Inside a telescope barrel, a retainer ring has to hold a lens that sits well behind it. Design the piece between them. Take the retainer's rear face as zero, rearward positive.

The retainer bears on a ring between 24 and 26.4 mm diameter. It screws in at 0.5 mm pitch, and nothing stops it at zero. The barrel's bore is 25.48 mm. The lens is 25.4 mm in diameter, and its convex front (radius 41.7 mm) has its vertex at 19.0 mm. An O-ring, 23.5 × 1 mm, lies in the corner between lens face and bore. Your piece must press that ring into the corner, to seal the lens and preload it, and must not touch the glass. Light needs 23 mm clear, and stray reflections must be kept down. Rain can reach this side of the lens; nothing moves. Quantity: 500 a year.

Only the O-ring may carry load, so the length follows from the glass. At 23 mm diameter the lens face stands at 19.0 + 1.6 = 20.6 mm; a 20.5 mm tube stops about 0.1 mm short of it. That holds only with the retainer at zero: a quarter turn more, 0.125 mm, puts the tube on the glass. So the fitter must turn the retainer half a turn past its first touch on the O-ring, and glue it there. That squeezes the cord and leaves about 0.2 mm to the glass.

A 45° bevel, 0.95 mm each way, wedges the cord against both bore and lens. It is turned rather than left by the parting tool, because it is a sealing face.

The outside is 25.3 mm, an easy slide in the bore. The inside is 23.6 mm, which leaves a 0.85 mm wall. Over the last 3 mm it narrows to 23 mm: the bevel comes down to 23.4 mm and would otherwise break through into the bore.

The tube is 6061-T6, tumbled and anodised black against reflections and corrosion.

CAD program (OpenSCAD, mm):

```openscad
// Spacer.

$fn = 96;

OBJECTIVE_D = 25.4;
OBJECTIVE_T = 10.5;
OBJECTIVE_R1 = 41.7;
OBJECTIVE_R2 = 231;

// Height of a lens face of that radius over a circle of diameter d.
function sag(radius, d) = radius - sqrt(pow(radius, 2) - pow(d / 2, 2));

RETAINER_L = 3;
RETAINER_Z = 7;
RETAINER_TO = RETAINER_Z + RETAINER_L;
SEAT_D = 23.5;
SEAT_Z = 39.2;
OBJECTIVE_Z = SEAT_Z + sag(OBJECTIVE_R2, SEAT_D) - OBJECTIVE_T;  // front vertex; this, SEAT_Z and RETAINER_Z count from the barrel's front face
SPACER_D = OBJECTIVE_D - 0.1;
SPACER_BORE = 23.6;
SPACER_APERTURE = 23;
SPACER_BEVEL = 0.95;
SPACER_L = round(10 * (OBJECTIVE_Z + sag(OBJECTIVE_R1, SPACER_APERTURE) - 0.1 - RETAINER_TO)) / 10;
SPACER_OUT = [[SPACER_D, 0], [SPACER_D, SPACER_L - SPACER_BEVEL], [SPACER_D - 2 * SPACER_BEVEL, SPACER_L]];
SPACER_IN = [[SPACER_BORE, 0], [SPACER_BORE, SPACER_L - 3], [SPACER_APERTURE, SPACER_L - 2], [SPACER_APERTURE, SPACER_L]];

// Half section of a turned piece.
module section(outside, inside) {
    reversed = [for (i = [len(inside) - 1 : -1 : 0]) inside[i]];
    polygon([for (p = concat(outside, reversed)) [p[0] / 2, p[1]]]);
}

module spacer() {
    rotate_extrude() section(SPACER_OUT, SPACER_IN);
}

spacer();
```
